A drone's motor has three 4.2 mm leads soldered to a connector half, 22 x 8.4 mm in section with rounded ends and 12 mm long behind its mating face, which must be held in the underside of the motor housing so that it plugs in as the housing slides on. From the mating face and the connector's middle, the housing offers a slot 25.6 mm wide that ends 4.5 mm above the middle, with a groove along each top edge that widens it to 28 mm over a height of 2.1 mm; a round metal plate, 49 mm across and centred 24.3 mm above the middle, closes the upper part of the slot 38 mm behind, and the housing's outer surface rises from 10.6 to 2.9 mm below the middle. From 34 mm behind the mating face, the motor's lead outlet, 13 mm wide, reaches down into the slot to 0.2 mm below the middle. Plugging in pushes with up to 40 N, warm motor air passes nearby, and 300 a year are wanted.

The leads are soldered before the motor goes in, so the connector can't be threaded through a closed housing. It needs a carrier that is open on top and slides in together with the motor.

The tray is 25 mm wide and 38 mm long, and fills the slot up to the plate, which then shuts it in without a screw. A tongue of 1.2 × 1.5 mm along each top edge hangs it in the grooves with 0.3 mm of play. Its underside continues the housing's outer surface.

The connector drops in from above and is glued. Behind it the tray narrows to a channel 18 mm wide, enough for three leads side by side. That leaves a shoulder 2 mm wide at each end of the connector. Together they bear on about 20 mm², so 40 N of plugging force makes 2 N/mm², and the glue is loaded only when the housing is pulled off.

Under the leads the wall is 1.6 mm. The curved underside and the tongues print in PA12 powder without tools or supports.

The model, in CadQuery:

```python
"""Lead tray. Takes the motor's plug, soldered to its leads on the bench, and slides into the housing with the motor; the plate shuts it in.

y runs forward and z up; a station is a distance behind the aircraft's nose (y = -station). The connector's mating face lies at station 546, its middle at x = 0 and z = 76.7."""

import cadquery as cq

SKY = 150
SHAFT_Z = 101
COWL = [(521, 27, 61, 124.5), (585, 27, 74, 128)]  # station, half width, bottom, top
COWL_WALL = 1.6
PHASE_PLUG = (22, 8.4)
PHASE_AT = (546, 76.7)
PHASE_TO = PHASE_AT[0] + 12
TRAY_HALF = 12.5
TRAY_TOP = PHASE_AT[1] + PHASE_PLUG[1] / 2
TRAY_TONGUE = (1.2, 1.5)
PLATE_FROM = 584


def at(x, station, z):
    return cq.Vector(x, -station, z)


def block(x0, x1, front, rear, z0, z1):
    return cq.Workplane("XY").box(x1 - x0, rear - front, z1 - z0, centered=False).translate(at(x0, rear, z0))


def cowl(wall=0.0):
    """The drive housing's body, or the room that lies `wall` inside it."""
    rings = [
        cq.Wire.makeEllipse(
            (z1 - z0) / 2 - wall + 0.001,
            half - wall,
            at(0, s, (z0 + z1) / 2),
            cq.Vector(0, -1, 0),
            cq.Vector(0, 0, -1),
        )
        for s, half, z0, z1 in COWL
    ]
    return cq.Workplane(obj=cq.Solid.makeLoft(rings))


def phase_plug(front, rear, grow=0.0):
    """The section of the motor's connector between two stations."""
    return (
        cq.Workplane("XZ", origin=(0, -front, PHASE_AT[1]))
        .slot2D(*(size + 2 * grow for size in PHASE_PLUG))
        .extrude(rear - front)
    )


def tray_section():
    """The room of the lead tray in the housing's underside, with a tongue along each side."""
    half, front, rear = TRAY_HALF, PHASE_AT[0], PLATE_FROM
    return block(-half, half, front, rear, 0, TRAY_TOP).union(
        block(-half - TRAY_TONGUE[0], half + TRAY_TONGUE[0], front, rear, TRAY_TOP - TRAY_TONGUE[1], TRAY_TOP)
    )


half = PHASE_PLUG[0] / 2
result = (
    cowl()
    .intersect(tray_section())
    .cut(phase_plug(PHASE_AT[0], PHASE_TO, 0.1))
    .cut(block(-half - 0.1, half + 0.1, PHASE_AT[0], PHASE_TO, PHASE_AT[1], SKY))
    .cut(cowl(COWL_WALL).intersect(block(2 - half, half - 2, PHASE_TO, PLATE_FROM, 0, SHAFT_Z)))
)
```
